Design the arm that holds the right front caster wheel of a lawn mower from its outer side. Datum: the upright swivel axis, and the ground.

The swivel stem stands over the wheel's middle plane. It ends in a 9.9 mm spigot below a collar whose underside is 100 mm up. The wheel's axle is 32 mm behind the swivel axis and 43 mm up. It has a 9.9 mm spigot outside a collar face that lies 30 mm from the middle plane. The wheel is 86 mm in diameter and reaches 25 mm either side of that plane.

A plastic guard is screwed to the arm's outside with two M3 screws, 16.5 mm before and behind the axle.

The worst load is 100 N upward at the wheel. Wet grass clings to it all season. One per mower, 3,000 a year.

One thickness and one bend do this job, so the arm is cut by laser from 4 mm 304 stainless and bent on a brake. It needs no paint, and the stem can be welded into it.

The top plate lies under the stem's collar, from 96 to 100 mm up, 10 mm over the tyre. It turns down through a bend of 8 mm inside radius into a leg, 30 mm from the wheel's middle plane and 5 mm clear of the wheel.

The leg is 27 mm wide at the bend and slants back to the axle. Its narrowest section, about 21 mm, carries the offset load: 100 × 32 / 56 mm³ = 57 MPa, against a yield of about 205.

Stem and axle spigots each get a 10 mm hole. The guard's two screws thread straight into the 4 mm plate, so there are no loose nuts beside the wheel.

The model, in CadQuery:

```python
"""Right caster arm."""

import cadquery as cq

TRAIL = 32
CASTER_R = 43
ARM_T, ARM_BEND, ARM_W, ARM_TOP, ARM_WIDTH, ARM_TAIL, SPIGOT_HOLE = 4, 8, 30, 100, 27, 16, 10
ARM_LEG = [(-13.5, 74, 26), (11, 48.5, 3), (11, 38.5, 4), (32, 27, 12), (53, 38.5, 4), (53, 47.5, 4), (13.5, 74, 16)]  # from the swivel axis
GUARD_SCREW = 16.5


def make_right_caster_arm():
    inner, bend_z = ARM_TOP - ARM_T, ARM_TOP - ARM_T - ARM_BEND

    leg = (
        cq.Workplane("XZ", origin=(0, ARM_W, 0))
        .polyline([(-ARM_WIDTH / 2, bend_z), *[p[:2] for p in ARM_LEG], (ARM_WIDTH / 2, bend_z)])
        .close()
        .pushPoints([(TRAIL, CASTER_R)])
        .circle(SPIGOT_HOLE / 2)
        .pushPoints([(TRAIL + side * GUARD_SCREW, CASTER_R) for side in (-1, 1)])
        .circle(3 / 2)
        .extrude(-ARM_T)
    )
    for x, z, radius in ARM_LEG:
        corner = cq.selectors.NearestToPointSelector((x, ARM_W + ARM_T / 2, z))
        leg = leg.edges(corner).fillet(radius)

    plate = (
        cq.Workplane("XY", origin=(0, -ARM_TAIL, inner))
        .box(ARM_WIDTH, ARM_TAIL + ARM_W - ARM_BEND, ARM_T, centered=(True, False, False))
        .edges("|Z and <Y")
        .fillet(12)
        .faces(">Z")
        .workplane(origin=(0, 0, ARM_TOP))
        .hole(SPIGOT_HOLE)
    )

    bend = (
        cq.Workplane("XZ", origin=(0, ARM_W - ARM_BEND, bend_z))
        .moveTo(0, ARM_BEND + ARM_T / 2)
        .rect(ARM_WIDTH, ARM_T)
        .revolve(90, (0, 0, 0), (-1, 0, 0))
    )
    return plate.union(bend).union(leg)


result = make_right_caster_arm()
```
